- Carries the inner burr of a spice mill and joins it to the crank. z = 0 is the burr's top face; heights are given for the finest setting, then the coarsest.
- Burr: 4.1 mm square hole, 7.5 mm long, opening below into a recess 4.5 mm deep.
- Lower guide: 6.2 mm bore, z = 0 to 8.2, then 2.2 to 10.4.
- Upper bush: 6.2 mm bore, z = 45.3 to 53.5, then 47.5 to 55.7.
- On the bush stands an M6 nut, 5.2 mm high, that sets the height. On it sit a 1.5 mm crank with a 6.15 mm hole, 4.15 mm across its flats, and an M6 dome nut with 7.2 mm of depth, 5.7 mm of it sure to be threaded.
- Loads: 0.6 N m torque; 50 N down on the crank at 40 mm.
- Spice oils; fitted from below; 100,000 a year.

Everything above the burr must pass up through both bearings, so the thread is M6 and the plain shank 6.12 mm. Only the shank touches the bores. It ends at z = 51.9, which keeps 4.4 to 6.6 mm of it in the bush.

The shaft is 304 stainless steel, cold headed from wire with the thread rolled, so little metal is wasted. Leaning on the crank bends the thread's core with 2000 N mm; on a section modulus of about 10.5 mm³ that is 190 MPa, which work-hardened 304 carries.

Two flats, 4 mm apart, run 8.4 mm down from the tip, just past the crank at its lowest position on the shaft. A 4 mm square drives the burr, and its end is peened to a 6.5 mm head inside the recess.

The tip is at z = 66.4, with a 0.8 mm point. Behind the point, thread broken by the flats enters the dome nut by 5.4 mm at the finest setting, but only 3.2 mm at the coarsest. A longer shaft would pass the nut's sure thread.

The part in CadQuery (millimetres):

```python
"""Shaft. z = 0 is the shoulder that the cone is peened against. The thread is M6 x 1."""

from math import pi
import cadquery as cq

THREAD_D = 6
CONE_H = 12
RECESS_H = 4.5
BEARING_D, BEARING_PLAY = 6.2, 0.08  # bush and guide: the thread passes both, and only the plain shank runs in them
SHANK_D, SHAFT_L, THREAD_L, POINT_D, POINT_L = BEARING_D - BEARING_PLAY, 66.4, 14.5, 4.6, 0.8
FLATS_AF = 4
FLATS_L = 8.4
SQUARE = 4
SQUARE_ROUND = 0.5
HEAD_D = 6.5
HEAD_H = 1.2
peened = True

grip = CONE_H - RECESS_H
shaft = (
    cq.Workplane("XZ")
    .polyline([
        (0, 0),
        (SHANK_D / 2, 0),
        (SHANK_D / 2, SHAFT_L - THREAD_L),
        (THREAD_D / 2, SHAFT_L - THREAD_L),
        (THREAD_D / 2, SHAFT_L - POINT_L),
        (POINT_D / 2, SHAFT_L),
        (0, SHAFT_L),
    ])
    .close()
    .revolve(360, (0, 0, 0), (0, 1, 0))
)
flats = (
    cq.Workplane("XY", origin=(0, 0, SHAFT_L))
    .rarray(1, FLATS_AF + 2, 1, 2)
    .rect(THREAD_D, 2)
    .extrude(-FLATS_L)
)
shaft = shaft.cut(flats)

square_area = SQUARE**2 - (4 - pi) * SQUARE_ROUND**2
square_l = grip + (0 if peened else pi * HEAD_D**2 / 4 * HEAD_H / square_area)
square = cq.Workplane("XY").rect(SQUARE, SQUARE).extrude(-square_l).edges("|Z").fillet(SQUARE_ROUND)
shaft = shaft.union(square)
if peened:
    head = cq.Workplane("XY", origin=(0, 0, -grip)).circle(HEAD_D / 2).extrude(-HEAD_H)
    shaft = shaft.union(head)

result = shaft
```
